In a 40.5 × 20.5 mm model servo (50,000 a year) this part carries motor and potentiometer below and the lower gears above; x runs from the middle, heights from its underside, and four 2 mm screws clamp it at x ±17.85, y ±7.65. The middle case below is rebated 38.5 × 18.5 mm, 1.1 mm deep, for its lips; the top case above is rebated for its tongues to 39.2 × 19.2 mm, 0.9 mm deep, along 28.2 mm of each side and 8.2 mm of each end. At x = 9.75 it locates a 17 mm motor with a 6 mm boss and M1.6 threads at y ±6, clears its 4.44 mm pinion up to 4.0, and above that holds a pressed 1.99 mm pin from 5.1 under a thrust washer at 7.45, with a turning cup of 8.6 mm bore round it all from 3.3 up; at x = 0.75 it holds a 3.6 × 1.6 mm bush from 0, round which a 14.76 mm wheel turns at 1.75 to 2.75, meshing with the motor pinion. At x = −10 it supports the bore of a 6 × 10 × 2.5 mm bearing from 3.25, loaded with 152 N sideways, with a 2 mm potentiometer shaft passing through and the 10 mm potentiometer, with a 3.5 × 1 mm pilot on its face, screwed below at y ±7 through lugs that start 3.6 mm under the underside.

One moulding sets every gear centre below the joint, so motor, pins and bearing cannot drift apart. It is a PA6-GF30 tray, 6.8 mm high with a 1.2 mm floor.

The bearing sits on a post, because the wheel passes 3.4 mm from the bearing's axis and leaves no room for a seat round the outside. The post is 7.8 mm at its foot and scooped 0.3 mm clear of the wheel. 152 N on a 3.3 mm lever gives about 13 MPa there. The thin floor is the softer part, so pairs of ribs, 1.4 mm thick, tie the post to three walls and a ring braces it from below.

A hood covers the motor pinion and carries the pressed pin. Its 6.08 mm pilot centres the motor's boss and so sets the first mesh. The hood is open and flat toward the bush, 1.9 mm from the motor's axis, so the wheel can slide in 0.25 mm off its own axis and then move into full mesh.

CAD program (CadQuery, mm):

```python
"""Gear deck."""

import math
import cadquery as cq

CASE_L = 40.5
CASE_W = 20.5
CASE_R = 0.5
COVER_H, MIDDLE_H, DECK_H = 6.7, 12.5, 6.8
Z_DECK = COVER_H + MIDDLE_H
WALL, FLOOR, DRAFT = 1.3, 1.2, 0.6
ROOM_L, ROOM_W = CASE_L - 2 * WALL, CASE_W - 2 * WALL
SCREW_X, SCREW_Y = 17.85, 7.65
SCREW_HOLE = 2.2
CORNER_BOSS_R = 2.1
REBATE_L = CASE_L - 2
REBATE_W = CASE_W - 2
LIP_T, LIP_H, LIP_PLAY, LIP_LEAD = 0.8, 0.9, 0.05, 0.2  # lips that fit the middle case's rebate
SIDE_LIPS, END_LIP = ((-15.2, -12.9), (-7.1, -0.4)), (3.2, 5.2)  # from and to along the wall
TONGUE_T, TONGUE_H, SIDE_TONGUE, END_TONGUE = 0.6, 0.8, 28, 8  # deck into top case
LEAD_IN, INSIDE_R = 0.3, 0.3  # chamfers; inside corners of the mouldings
MODULE = (0.3, 0.3, 0.4, 0.5)  # by stage
PINION_TEETH = (12, 12, 10, 10)
WHEEL_TEETH = (48, 48, 35, 33)
PINION_L = (3, 3.3, 5.8, 8.3)
SHIFT = 0.4
PRESS = 0.02
EDGE = 0.15
X_OUT = -10
X_CENTRE = X_OUT + MODULE[3] * (PINION_TEETH[3] + WHEEL_TEETH[3]) / 2
X_MOTOR = X_CENTRE + MODULE[0] * (PINION_TEETH[0] + WHEEL_TEETH[0]) / 2
BORE_D, PIN_PLAY = 2, 0.01  # the ground pins are a snug push fit in the bushes
PIN_D = BORE_D - PIN_PLAY
BUSH_D, BUSH_L, BUSH_BOSS_D, BUSH_PROUD, BUSH_PRESS = 3.6, 1.6, 6, 0.2, 0.03  # knurled outside
WASHER_T = 0.2
SOCKET_FLOOR, FLOAT = 0.8, 0.05  # plastic under a socket; end float at each thrust face, 0.2 on each pin
HOOD_R, HOOD_PILOT_PLAY, HOOD_FLAT, HOOD_DRAFT = 4.1, 0.04, 1.9, 1.5
HOOD_ROOM_H, HOOD_SHOULDER, HOOD_H, HOOD_BOSS_R = 4.3, 5.5, 7.4, 2.4
WHEEL_ROOM = 0.3
BEARING_BORE = 6
BEARING_W = 2.5
SKIRT_H = 2
RACE_RELIEF = 0.2
POST_D, POST_FOOT_D, POST_BORE = 6.8, 7.8, 2.2  # the deck's post for the lower bearing
POST_RIB_T, POST_RIB_H, POST_RIB_PITCH = 1.4, 1.7, 4
Z_LOWER_BUSH = Z_DECK
Z_PINION_1 = Z_LOWER_BUSH + BUSH_L + FLOAT
Z_CENTRE_WASHER = Z_PINION_1 + PINION_L[1] + FLOAT
Z_PINION_3 = Z_CENTRE_WASHER + WASHER_T + FLOAT
Z_SHORT_PIN = Z_DECK + HOOD_ROOM_H + SOCKET_FLOOR
Z_OUTPUT = Z_PINION_3 - SKIRT_H
Z_KEY = Z_OUTPUT + BEARING_W + RACE_RELIEF
MOTOR_D = 17
MOTOR_BOSS_D = 6
MOTOR_SCREW_Y = 6
MOTOR_SCREW_D = 1.6
POT_D, POT_H, POT_LUG_T, POT_PILOT_D, POT_PILOT_H = 10, 4.4, 0.8, 3.5, 1
POT_RING_BORE, POT_RING_H = POT_D + 0.7, 2.4  # a ring under the deck, round the potentiometer, braces the post
POT_SCREW_Y = 7
POT_SCREW_L = 4
POT_SCREW_PILOT = 1.3
POT_BOSS_D = 3.6
COVER_ROOM_L, COVER_ROOM_W = REBATE_L - 2 * (LIP_PLAY + LIP_T), REBATE_W - 2 * (LIP_PLAY + LIP_T)


def level(z):
    return cq.Workplane("XY", origin=(0, 0, z))


def downward(z):
    """A workplane at level z that faces down."""
    return cq.Workplane(cq.Plane((0, 0, z), (1, 0, 0), (0, 0, -1)))


def revolved(*points):
    """A half section (r, z) revolved about z."""
    return cq.Workplane("XZ").polyline(points).close().revolve(360, (0, 0, 0), (0, 1, 0))


def lean(height, angle):
    """How far a drafted wall leans in over its height."""
    return height * math.tan(math.radians(angle))


def case_room(length, width, boss_r, inside_r):
    """The inside of a case part, between its corner bosses."""
    size = 10
    x, y = SCREW_X - boss_r, SCREW_Y - boss_r
    blocks = [(i * (x + size / 2), j * (y + size / 2)) for i in (-1, 1) for j in (-1, 1)]
    return (
        cq.Sketch()
        .rect(length, width)
        .push(blocks)
        .rect(size, size, mode="s")
        .reset()
        .vertices(">X or <X or >Y or <Y")
        .fillet(inside_r)
        .reset()
        .vertices(cq.selectors.BoxSelector((-x - 0.01, -y - 0.01, -1), (x + 0.01, y + 0.01, 1)))
        .fillet(boss_r)
        .reset()
    )


def tray():
    """A drafted room, open at the top of the deck, its floor rounded into its walls."""
    depth = DECK_H - FLOOR
    d = lean(depth, DRAFT)
    mouth = case_room(ROOM_L, ROOM_W, CORNER_BOSS_R, INSIDE_R + 0.2)
    floor = case_room(ROOM_L - 2 * d, ROOM_W - 2 * d, CORNER_BOSS_R + d, INSIDE_R + 0.2 - d)
    return (
        level(DECK_H)
        .placeSketch(mouth, floor.moved(cq.Location(cq.Vector(0, 0, -depth))))
        .loft(ruled=True)
        .faces("<Z")
        .edges()
        .fillet(INSIDE_R)
    )


def lips():
    """Lips that locate the deck in the middle case; they leave room for the motor, the case screws and the potentiometer's screw bosses."""
    x, y = (COVER_ROOM_L + LIP_T) / 2, (COVER_ROOM_W + LIP_T) / 2
    sketch = cq.Sketch()
    for start, end in SIDE_LIPS:
        middle = (start + end) / 2
        sketch = sketch.push([(middle, -y), (middle, y)]).rect(end - start, LIP_T).reset()
    middle = sum(END_LIP) / 2
    ends = [(i * x, j * middle) for i in (-1, 1) for j in (-1, 1)]
    return sketch.push(ends).rect(LIP_T, END_LIP[1] - END_LIP[0]).reset()


def raised_lips():
    """The lips under the deck, their tips chamfered as a lead-in."""
    return downward(0).placeSketch(lips()).extrude(LIP_H, taper=3).faces("<Z").edges().chamfer(LIP_LEAD)


def tongues():
    """The deck's four tongues."""
    x, y = (ROOM_L + TONGUE_T) / 2, (ROOM_W + TONGUE_T) / 2
    return (
        cq.Sketch()
        .push([(0, -y), (0, y)])
        .rect(SIDE_TONGUE, TONGUE_T)
        .reset()
        .push([(-x, 0), (x, 0)])
        .rect(TONGUE_T, END_TONGUE)
        .reset()
    )


def d_shape(workplane, r):
    """Round toward +x, cut square at x = -r."""
    return workplane.moveTo(0, r).lineTo(-r, r).lineTo(-r, -r).lineTo(0, -r).threePointArc((r, 0), (0, r)).close()


def tip_d(module, teeth, shift):
    return module * (teeth + 2 + 2 * shift)


def wheel_d(stage):
    return tip_d(MODULE[stage], WHEEL_TEETH[stage], -SHIFT)


def hood():
    """Open toward the bush, and flat there so that the 14.76 mm wheel can be slid under it."""
    socket_r, floor = (PIN_D - PRESS) / 2, Z_SHORT_PIN - Z_DECK
    solid = revolved(
        (0, FLOOR),
        (HOOD_R, FLOOR),
        (HOOD_R - lean(HOOD_SHOULDER - FLOOR, HOOD_DRAFT), HOOD_SHOULDER),
        (HOOD_BOSS_R + 0.1, HOOD_SHOULDER),
        (HOOD_BOSS_R, HOOD_H),
        (socket_r + EDGE, HOOD_H),
        (socket_r, HOOD_H - EDGE),
        (socket_r, floor),
        (0, floor),
    )
    flat = (
        cq.Workplane("XZ")
        .polyline([
            (-HOOD_FLAT, FLOOR),
            (-HOOD_FLAT + lean(HOOD_H - FLOOR, HOOD_DRAFT), HOOD_H),
            (-2 * HOOD_R, HOOD_H),
            (-2 * HOOD_R, FLOOR),
        ])
        .close()
        .extrude(2 * HOOD_R, both=True)
    )
    return solid.cut(flat)


def hood_room():
    r = MOTOR_BOSS_D / 2 + HOOD_PILOT_PLAY
    foot = d_shape(level(0), r)
    return d_shape(foot.workplane(offset=HOOD_ROOM_H), r - lean(HOOD_ROOM_H, HOOD_DRAFT)).loft(ruled=True)


def bearing_post():
    """Carries the lower bearing round the potentiometer's shaft. Pairs of ribs tie it to three walls; the 14.76 mm wheel passes on the fourth side."""
    shoulder, seat_r = Z_OUTPUT - Z_DECK, BEARING_BORE / 2
    top, room_r = shoulder + BEARING_W - 0.1, wheel_d(0) / 2 + WHEEL_ROOM
    post = revolved(
        (0, FLOOR),
        (POST_FOOT_D / 2 + 0.05, FLOOR),
        (POST_FOOT_D / 2, FLOOR + POST_RIB_H - 0.1),
        (POST_D / 2, shoulder),
        (seat_r, shoulder),
        (seat_r, top - LEAD_IN),
        (seat_r - LEAD_IN, top),
        (0, top),
    )
    offset = POST_RIB_PITCH / 2
    cross_ribs = (
        level(FLOOR)
        .pushPoints([(-offset, 0), (offset, 0)])
        .rect(POST_RIB_T, ROOM_W + 0.4)
        .extrude(POST_RIB_H, taper=DRAFT)
    )
    end_l = ROOM_L / 2 + X_OUT + 0.2
    end_ribs = (
        level(FLOOR)
        .pushPoints([(-end_l / 2, -offset), (-end_l / 2, offset)])
        .rect(end_l, POST_RIB_T)
        .extrude(POST_RIB_H, taper=DRAFT)
    )
    wheel_room = cq.Solid.makeCone(room_r, room_r + 0.03, shoulder - FLOOR, cq.Vector(X_CENTRE - X_OUT, 0, FLOOR))
    return post.union(cross_ribs).union(end_ribs).cut(cq.Workplane(obj=wheel_room))


def bush_socket(depth):
    """A socket for a pin bush, from its floor at z = 0 to its chamfered mouth."""
    r = (BUSH_D - BUSH_PRESS) / 2
    return revolved((0, 0), (r, 0), (r, depth - EDGE), (r + EDGE, depth), (0, depth))


def cone(r1, r2, height, x, z=0):
    """An upright cone on the deck's centre line."""
    return cq.Workplane(obj=cq.Solid.makeCone(r1, r2, height, cq.Vector(x, 0, z)))


deck = (
    downward(DECK_H)
    .placeSketch(cq.Sketch().rect(CASE_L, CASE_W).vertices().fillet(CASE_R).reset())
    .extrude(DECK_H, taper=DRAFT)
    .faces(">Z")
    .edges()
    .chamfer(EDGE)
)

# The tray and all that stands in it
deck = deck.cut(tray())
deck = deck.union(level(DECK_H).placeSketch(tongues()).extrude(TONGUE_H, taper=3))
deck = deck.union(hood().translate((X_MOTOR, 0, 0)))
deck = deck.cut(hood_room().translate((X_MOTOR, 0, 0)))
deck = deck.union(cone(BUSH_BOSS_D / 2 + 0.1, BUSH_BOSS_D / 2, BUSH_L - BUSH_PROUD - FLOOR, X_CENTRE, FLOOR))
deck = deck.cut(bush_socket(BUSH_L - BUSH_PROUD).translate((X_CENTRE, 0, 0)))
deck = deck.union(bearing_post().translate((X_OUT, 0, 0)))
deck = deck.cut(cone(POST_BORE / 2 + 0.1, POST_BORE / 2, Z_KEY - Z_DECK, X_OUT))
deck = deck.cut(level(0).center(X_OUT, 0).circle(POT_PILOT_D / 2 + 0.03).extrude(POT_PILOT_H + 0.2))
deck = deck.cut(cone(POT_PILOT_D / 2 + LEAD_IN, POT_PILOT_D / 2, LEAD_IN, X_OUT))

# Underside: lips, the floor of the bush's socket beside the motor, and the potentiometer's ring and screw bosses
deck = deck.union(raised_lips())
boss_r, motor_r, socket_lean = BUSH_BOSS_D / 2, MOTOR_D / 2 + 0.15, lean(SOCKET_FLOOR, 3)
socket_floor = cone(boss_r - socket_lean, boss_r, SOCKET_FLOOR, X_CENTRE, -SOCKET_FLOOR).cut(
    cone(motor_r + socket_lean, motor_r, SOCKET_FLOOR, X_MOTOR, -SOCKET_FLOOR)
)
deck = deck.union(socket_floor)
inner, outer, ring_lean = POT_RING_BORE / 2, POT_RING_BORE / 2 + FLOOR, 0.05
ring = revolved((inner, 0), (inner + ring_lean, -POT_RING_H), (outer - ring_lean, -POT_RING_H), (outer, 0))
deck = deck.union(ring.translate((X_OUT, 0, 0)))
pot_screws = [(X_OUT, -POT_SCREW_Y), (X_OUT, POT_SCREW_Y)]
deck = deck.union(
    downward(0).pushPoints(pot_screws).circle(POT_BOSS_D / 2).extrude(POT_H - POT_LUG_T, taper=DRAFT)
)
deck = deck.cut(
    level(POT_LUG_T - POT_H)
    .pushPoints(pot_screws)
    .circle(POT_SCREW_PILOT / 2)
    .extrude(POT_SCREW_L - POT_LUG_T + 0.7)
)

# Holes for the motor's screws and the case screws
deck = deck.cut(
    level(0)
    .pushPoints([(X_MOTOR, -MOTOR_SCREW_Y), (X_MOTOR, MOTOR_SCREW_Y)])
    .circle(MOTOR_SCREW_D / 2 + 0.1)
    .extrude(FLOOR)
)
deck = deck.cut(level(0).rarray(2 * SCREW_X, 2 * SCREW_Y, 2, 2).circle(SCREW_HOLE / 2).extrude(DECK_H))

result = deck
```
